- Sits between gear and motor in a robot joint. It carries the motor shaft's front bearing and keeps the gear's grease out of the motor.
- Datum: the face of the gear's fixed brim; plus is toward the motor.
- Housing: bore Ø142 H7. The plate is slid deep into it by hand and must not jam.
- Motor case: its flange lands at +5. Twelve M5 screws on a 132 circle pass through brim, plate and case and clamp them.
- Gear: a thin flexing cup of Ø80.8 inside surrounds the space below 0. Grease must not pass the brim outward.
- Bearing: 50 × 65 × 7, its motor-side face at +5, with a wave washer under it that needs 1.2 mm and pushes with 56 N.
- Seal: a 4 mm wide lip seal of Ø58 outside, on the motor shaft.
- Peak torque through the clamped stack: 459 N m. 1000 a year.

Bearing seat, seal seat and rim must share one axis, so I turn the plate from 6061-T6 bar and drill it afterwards.

The rim is 5 mm thick, but only 3 mm of it guides in the housing; the rest is chamfered away. A land that narrow passes at any tilt, so the plate can't jam on its way down.

A nose reaches 8.7 mm into the gear's cup. It is Ø79.6, which leaves 0.6 mm all round for the cup. Putting bearing and seal in there saves length. The Ø65 seat is 8.2 mm deep: 7 for the bearing and 1.2 for the washer. A 1.5 mm lip separates them from the seal's seat below.

The twelve holes are Ø5.5. A groove for an O-ring lies inside them in the plate's face toward the brim, so grease reaches neither the screws nor the housing. At peak, each screw position passes 459/(12 × 0.066) = 580 N by friction.

CAD program (CadQuery, mm):

```python
"""Shoulder bearing plate. z points toward the motor, as in the brief, but the brim's face lies at z = -48.5."""

import math
import cadquery as cq

RUNNING_GAP = 0.5
LEAD_IN = 0.5
SLIDE_FITS = ((80, 0.03), (120, 0.036), (180, 0.043))  # ISO 286 H7/f6: the least clearance of a deep pilot, up to each diameter
LIP_HEIGHT = 2  # of the output flange
SEAL_WIDTH = 4
FACE_GROOVES = {0.8: (1.1, 0.6), 1: (1.4, 0.75), 1.5: (2, 1.1)}  # width and depth for each cord of the O-rings that keep the grease in
WASHER_GAP = 1.2
SPLINE_WALL = 0.6
CLEARANCE = {2: 2.4, 2.5: 2.9, 3: 3.4, 4: 4.5, 5: 5.5, 10: 11}

# Radii, and heights along the joint's axis
face = -85.5
bore = 71
reducer_height = 30
flexspline = 41
screw_size, screw_count, screw_circle = 5, 12, 66
cord = 1.5
brim_o_ring = 120  # bore, across
front_d, front_D, front_width = 50, 65, 7  # 6810 bearing
front_seal = 29
plate = 5

collar_end = face - RUNNING_GAP
flange_top = collar_end + LIP_HEIGHT
bearing_face = flange_top + 0.5 + screw_size
brim = bearing_face + reducer_height
plate_top = brim + plate
washer_seat = plate_top - front_width - WASHER_GAP
plate_nose = washer_seat - 1.5 - SEAL_WIDTH


def slide_fit(seat):
    """The radius of a pilot that slides into a seat of this radius."""
    return seat - next(clearance for most, clearance in SLIDE_FITS if 2 * seat <= most) / 2


def corners(profile):
    """The points of a half section (r, z); a third number is a chamfer at that corner."""
    out = []
    for before, (r, z, *chamfer), after in zip([profile[-1], *profile], profile, [*profile[1:], profile[0]]):
        for other in (before, after) if chamfer else ():
            share = chamfer[0] / math.dist((r, z), other[:2])
            out.append((r + (other[0] - r) * share, z + (other[1] - z) * share))
        out += [] if chamfer else [(r, z)]
    return out


def turned(profile):
    return cq.Workplane("XZ").polyline(corners(profile)).close().revolve(360, (0, 0, 0), (0, 1, 0))


def face_groove(bore, z, way):
    """For an O-ring of this bore, in a face at z; way is -1 for one that is cut downward."""
    (width, depth), middle = FACE_GROOVES[cord], (bore + cord) / 2
    inner, outer = middle - width / 2, middle + width / 2
    return [(inner, z), (outer, z), (outer, z + way * depth), (inner, z + way * depth)]


def pilot_rim(z0, z1):
    """The rim of a disc that slides down the reducer's seat. Its land is so narrow that it passes at any tilt, and can't jam."""
    radius = slide_fit(bore)
    land = math.floor(2 * math.sqrt(8 * bore * (bore - radius))) / 2
    return [(radius, z, (z1 - z0 - land) / 2) for z in (z0, z1)]


def bearing_plate_profile():
    split = (front_d + 0.32 * (front_D - front_d)) / 2
    nose, lip = flexspline - SPLINE_WALL - 0.6, min(split + 0.8, front_seal - 1.2)
    seal_top = plate_nose + SEAL_WIDTH
    return [(front_seal, plate_nose, LEAD_IN), (nose, plate_nose, LEAD_IN), (nose, brim), *pilot_rim(brim, plate_top),
            (front_D / 2, plate_top, LEAD_IN), (front_D / 2, washer_seat), (lip, washer_seat), (lip, seal_top), (front_seal, seal_top)]


result = (
    turned(bearing_plate_profile())
    .cut(turned(face_groove(brim_o_ring, brim, 1)))
    .faces(">Z")
    .workplane(origin=(0, 0, 0))
    .polarArray(screw_circle, 180 / screw_count, 360, screw_count)
    .hole(CLEARANCE[screw_size])
)
```
